This is the front plate of a gauging tool that a robot picks up with its tool changer. Origin on the tool's axis; x across, y up.

- Behind it lies a 12 mm aluminium spacer, and behind that the changer, with six M6 threads on a 96 mm circle, the first on the x axis.
- A probe holder stands on the front. Its foot is 72 mm wide and covers y −68 to −53. Two M5 screws at x ±26, y −61 go through this plate into the spacer.
- The foot must be supported over its whole area.
- All weight counts against the robot's payload.
- Wet with coolant; no coating that could chip.
- Made to order, one per tool, up to 1,500 a year.

Acetal suits a light plate that is always wet. It needs no coating, and at 16 mm thick this one weighs about 200 cm³ × 1.41 = 0.28 kg, against 0.54 kg in aluminium. It is cut from plate stock and milled, so orders of any size need no tooling.

The plate is a disc of 63 mm radius, which covers the changer's screws. The probe holder's foot reaches beyond that circle, so an 88 mm wide tab runs down to y −70 and supports all of it. Radii of 6 mm blend the tab into the disc.

Acetal creeps under a tightened screw. The six main holes are therefore 8.2 mm wide and take steel sleeves of 8 mm, which carry the clamping force straight through to the spacer. The holder's two holes are 8.2 mm as well: in plain 5.5 mm holes those screws would lose some of their pull, and the probe could shift. They take steel sleeves, 8 mm outside, 5.5 mm inside and 16 mm long, and the holder's foot is clamped onto these.

Six pockets, 21 × 12 mm and 8 mm deep, lie between the screws.

The part in build123d (millimetres):

```python
"""Tool plate. z counts from the centre of the robot's wrist: the back lies at 238, the front at 254."""

import math
from typing import NamedTuple
from build123d import *

PX, PY, PZ = Vector(1, 0, 0), Vector(0, 1, 0), Vector(0, 0, 1)
COARSE_PITCH = {3: 0.5, 4: 0.7, 5: 0.8, 6: 1, 8: 1.25, 10: 1.5, 12: 1.75, 16: 2}
CAST_STOCK = 3  # on every machined face of a casting
SLEEVE_HOLE = 2.2


class Facing(NamedTuple):
    """A round face that is cut flat; a spigot of diameter `boss` stays standing on it."""
    name: str
    out: Vector
    at: tuple
    d: float
    hole: float = 0
    boss: float = 0
    above: float = CAST_STOCK + 1
    lead: float = 0


class Flat(NamedTuple):
    """An oblong face or pocket, `length` along `along`; without a corner radius it is open all round."""
    name: str
    out: Vector
    at: tuple
    along: Vector
    length: float
    width: float
    corner: float = 0
    above: float = CAST_STOCK + 1


class Bore(NamedTuple):
    """A round seat with a flat floor and a lead-in; `raw` is the diameter that is open before."""
    name: str
    out: Vector
    at: tuple
    d: float
    depth: float
    raw: float = 0
    lead: float = 0.5
    above: float = 0


class Undercut(NamedTuple):
    """A recess `width` high above `at`, reached through a bore of diameter `raw`."""
    name: str
    out: Vector
    at: tuple
    d: float
    width: float
    raw: float


class Groove(NamedTuple):
    """A ring groove in a face; d is the diameter of its middle."""
    name: str
    out: Vector
    at: tuple
    d: float
    width: float
    depth: float


class Hexagon(NamedTuple):
    """Six flats, `above` long, on a shaft end of diameter d."""
    name: str
    out: Vector
    at: tuple
    d: float
    across_flats: float
    above: float


class Holes(NamedTuple):
    """A pattern of drilled, reamed or tapped holes; `spot` is a counterbore (d, height) above their mouths."""
    name: str
    out: Vector
    places: list
    d: float
    depth: float
    kind: str = "drill"
    through: bool = False
    spot: tuple = ()
    fine: float = 0

    @property
    def pitch(self):
        return self.fine or COARSE_PITCH[self.d]

    def moved(self, by, **changes):
        """The same pattern in the mating piece, `by` further along its own way out."""
        return self._replace(places=[Vector(p) + self.out * by for p in self.places], **changes)

    def clearance(self, d, thickness, gap=0, spot=()):
        """Through holes in a piece that lies on these tapped ones."""
        return self.moved(gap + thickness, d=d, depth=thickness, kind="drill", through=True, spot=spot)


def square_to(at, out):
    """The plane at a point, square to a way; its x is the next axis (X: Y, Y: Z, Z: X)."""
    return Plane(at, x_dir=PX if abs(out.Z) > 0.99 else PY if abs(out.Y) < 0.01 else PZ, z_dir=out)


def polar(r, angle):
    return r * math.cos(math.radians(angle)), r * math.sin(math.radians(angle))


def circle_of(count, d, at=(0, 0, 0), out=PZ, start=0, step=None):
    return [square_to(at, out).from_local_coords(polar(d / 2, start + k * (step or 360 / count))) for k in range(count)]


def oblong(u0, u1, v0, v1, corner=0):
    return [(u0, v0, corner), (u1, v0, corner), (u1, v1, corner), (u0, v1, corner)]


def hexagon(across_flats):
    return [polar(across_flats / math.sqrt(3), 60 * k) for k in range(6)]


TOOL_HALF_END = 226
SPACER_END = 238
TOOL_PLATE_END = 254
TOOL_TAPS = Holes("tool plate screws", PZ, circle_of(6, 96, (0, 0, TOOL_HALF_END)), 6, 14, "tap")
TOOL_PLATE_R, TOOL_PLATE_TAB = 63, oblong(-44, 44, -70, -30, 3)
HOLDER_TAPS = Holes("probe holder", PZ, [(x, -61, SPACER_END) for x in (-26, 26)], 5, SPACER_END - TOOL_HALF_END, "tap", True)
TOOL_PLATE_CUTS = [
    *(Flat("pocket", PZ, (*polar(47, 30 + 60 * k), TOOL_PLATE_END - 8), Vector(*polar(1, 120 + 60 * k)), 21, 12, 3, 8) for k in range(6)),
    TOOL_TAPS.clearance(TOOL_TAPS.d + SLEEVE_HOLE, TOOL_PLATE_END - SPACER_END, SPACER_END - TOOL_HALF_END), HOLDER_TAPS.clearance(TOOL_TAPS.d + SLEEVE_HOLE, TOOL_PLATE_END - SPACER_END)]  # the holder's M5 screws have sleeves of 8 mm too


def PLAN(z):
    return Plane.XY.offset(z)


def left_of(a, b):
    way = (b - a).normalized()
    return Vector(-way.Y, way.X)


def outline(corners, inset=0):
    """A face through the corners, rounded or chamfered where they say so, with all sides moved in by inset."""
    points = [Vector(c[0], c[1]) for c in corners]
    sense = math.copysign(1, sum(a.cross(b).Z for a, b in zip(points, points[1:] + points[:1])))
    normals = [left_of(a, b) * sense for a, b in zip(points, points[1:] + points[:1])]
    points = [p + (normals[k - 1] + normals[k]) * (inset / (1 + normals[k - 1].dot(normals[k]))) for k, p in enumerate(points)]
    turns = []
    for k, p in enumerate(points):
        size = corners[k][2] if len(corners[k]) > 2 else 0
        back, on = (points[k - 1] - p).normalized(), (points[(k + 1) % len(points)] - p).normalized()
        if size > 0:
            r, half = max(size - inset * math.copysign(1, on.cross(back).Z * sense), min(size, 1)), math.radians(back.get_angle(on)) / 2
            turns.append([p + back * (r / math.tan(half)), p + (back + on).normalized() * (r / math.sin(half) - r), p + on * (r / math.tan(half))])
        else:
            turns.append([p - back * size, p - on * size] if size else [p])
    edges = []
    for turn_, following in zip(turns, turns[1:] + turns[:1]):
        if len(turn_) > 1:
            edges.append(Edge.make_three_point_arc(*turn_) if len(turn_) == 3 else Edge.make_line(*turn_))
        if (following[0] - turn_[-1]).length > 1e-6:
            edges.append(Edge.make_line(turn_[-1], following[0]))
    return Face(Wire(edges))


def revolved(profile, at=(0, 0, 0), out=PZ):
    return square_to(at, out).location * Solid.revolve(Plane.XZ * outline(profile), 360, Axis.Z)


def drill_depth(holes):
    """Depth of the drill's full diameter: past the thread or the reamed length."""
    past_reamer = 1.5 if holes.d <= 10 else 0.5
    return holes.depth + (0.5 if holes.through else 2.5 * holes.pitch if holes.kind == "tap" else past_reamer if holes.kind == "ream" else 0)


def drill_size(holes):
    """The stock drill under a tap or reamer."""
    if holes.kind == "tap":
        return {6.75: 6.8, 10.25: 10.2}.get(holes.d - holes.pitch, holes.d - holes.pitch)
    return holes.d - 0.25 if holes.kind == "ream" else holes.d


def removed_by(cut):
    """The solids that one machined feature takes away."""
    if isinstance(cut, Flat):
        plane = Plane(cut.at, x_dir=cut.along, z_dir=cut.out)
        return [Solid.extrude(plane * outline(oblong(-cut.length / 2, cut.length / 2, -cut.width / 2, cut.width / 2, cut.corner)), cut.out * cut.above)]
    r = cut.d / 2
    if isinstance(cut, Facing):
        lead = [(cut.boss / 2 - cut.lead, cut.above), (cut.boss / 2, cut.above - cut.lead)] if cut.lead else [(cut.boss / 2, cut.above)]
        return [revolved([(cut.boss / 2, 0), (r, 0), (r, cut.above), *lead], cut.at, cut.out)]
    if isinstance(cut, Bore):
        mouth = [(r, -cut.lead), (r + cut.lead, 0)] if cut.lead else [(r, cut.above)]
        return [revolved([(0, -cut.depth), (r, -cut.depth), *mouth, (0, mouth[-1][1])], cut.at, cut.out)]
    if isinstance(cut, Groove):
        return [revolved(oblong(r - cut.width / 2, r + cut.width / 2, -cut.depth, 0), cut.at, cut.out)]
    if isinstance(cut, Hexagon):
        flats = Solid.extrude(square_to(cut.at, cut.out) * outline(hexagon(cut.across_flats)), cut.out * cut.above)
        return (revolved(oblong(0, r + 1, 0, cut.above), cut.at, cut.out) - flats).solids()
    if isinstance(cut, Undercut):
        return [revolved(oblong(0, r, 0, cut.width), cut.at, cut.out)]
    core, deep = drill_size(cut) / 2, drill_depth(cut)
    end = [(0, -deep), (r, -deep)] if cut.through else [(0, -deep - 0.6 * core), (core, -deep), *([(core, -cut.depth), (r, -cut.depth)] if core < r else [])]
    mouth = [(r, 0), (cut.spot[0] / 2, 0), (cut.spot[0] / 2, cut.spot[1]), (0, cut.spot[1])] if cut.spot else [(r, 0.5), (0, 0.5)]
    return [revolved(end + mouth, place, cut.out) for place in cut.places]


def machine(*cuts):
    """Cuts faces and seats, and then the hole patterns."""
    for drilled in (False, True):
        if solids := [solid for cut in cuts if isinstance(cut, Holes) == drilled for solid in removed_by(cut)]:
            add(solids, mode=Mode.SUBTRACT)


def tool_plate_sketch():
    with BuildSketch(PLAN(SPACER_END)) as sketch:
        Circle(TOOL_PLATE_R)
        add(outline(TOOL_PLATE_TAB))
        fillet([v for v in sketch.vertices() if -TOOL_PLATE_R < v.Y < -1], 6)
    return sketch.sketch


sketch = tool_plate_sketch()
with BuildPart() as plate:
    extrude(sketch, TOOL_PLATE_END - SPACER_END)
    machine(*TOOL_PLATE_CUTS)

result = plate.part
```
